- Forms half of the inner wall of the groove that holds a vacuum lid's gasket. Two identical pieces meet at the middle of the lid's side walls and close the ring.
- Datum: lid centre, rim plane. The lid's walls have their inner faces 255 mm to left and right and 270 mm to front and rear. The gasket's body is 10 mm wide.
- A flat frame closes the groove 12 mm above the rim. It reaches in to 237 mm at the sides and 245 mm at front and rear.
- When the lid is down, a 12 mm high collar on the table stands inside, at the middle of one side wall. Its face comes as close as 241.2 mm from the centre and must not be touched.
- The atmosphere pushes the gasket inward with 0.101 N/mm², over 12 mm in the groove and 4 mm below it.
- Meat juice, salt, wiping.
- 1200 a year.

At the collar there are only 3.8 mm between the gasket, at 245 mm, and the collar's face at 241.2 mm. A wall of 2 mm leaves 1.8 mm of air; 3 mm would leave 0.8 mm, too little for a lid on swinging arms.

Two millimetres are strong enough. The wall stands out from the frame by 12 mm, and the gasket loads it over 16 mm: 0.101 × 16²/2 = 13 N·mm on each millimetre of length. Divided by 2²/6, that is 19 MPa.

The strip is 12 mm high and fills the space from frame to rim. Folded twice, it makes a U of 490 mm with 260 mm legs, measured outside, which leaves exactly 10 mm for the gasket all along the walls. As both halves are the same, one blank serves for both.

It is laser-cut from stainless steel 304 and folded on the brake with 2 mm inner radius. The frame reaches further in than the strip, so the weld can lie on the inner side, away from the gasket.

The part in OpenSCAD (millimetres):

```openscad
// Groove strip.

$fn = 96;

LID_W = 516;
LID_D = 546;
LID_T = 3;  // thickness of the lid's walls
GASKET_W = 10;
GROOVE_H = 12;
GROOVE_T = 2;
WALL_X = LID_W / 2 - LID_T;
WALL_Y = LID_D / 2 - LID_T;

eps = 0.01;

x = WALL_X - GASKET_W;
y = WALL_Y - GASKET_W;

// A rectangle from -y up to top, with its two lower corners rounded.
module tray(x, y, radius, top = 0) {
    hull() {
        for (side = [-1, 1])
            translate([side * (x - radius), radius - y])
                circle(radius);
        translate([-x, radius - y])
            square([2 * x, y - radius + top]);
    }
}

linear_extrude(GROOVE_H)
    difference() {
        tray(x, y, 2 * GROOVE_T);
        tray(x - GROOVE_T, y - GROOVE_T, GROOVE_T, eps);
    }
```
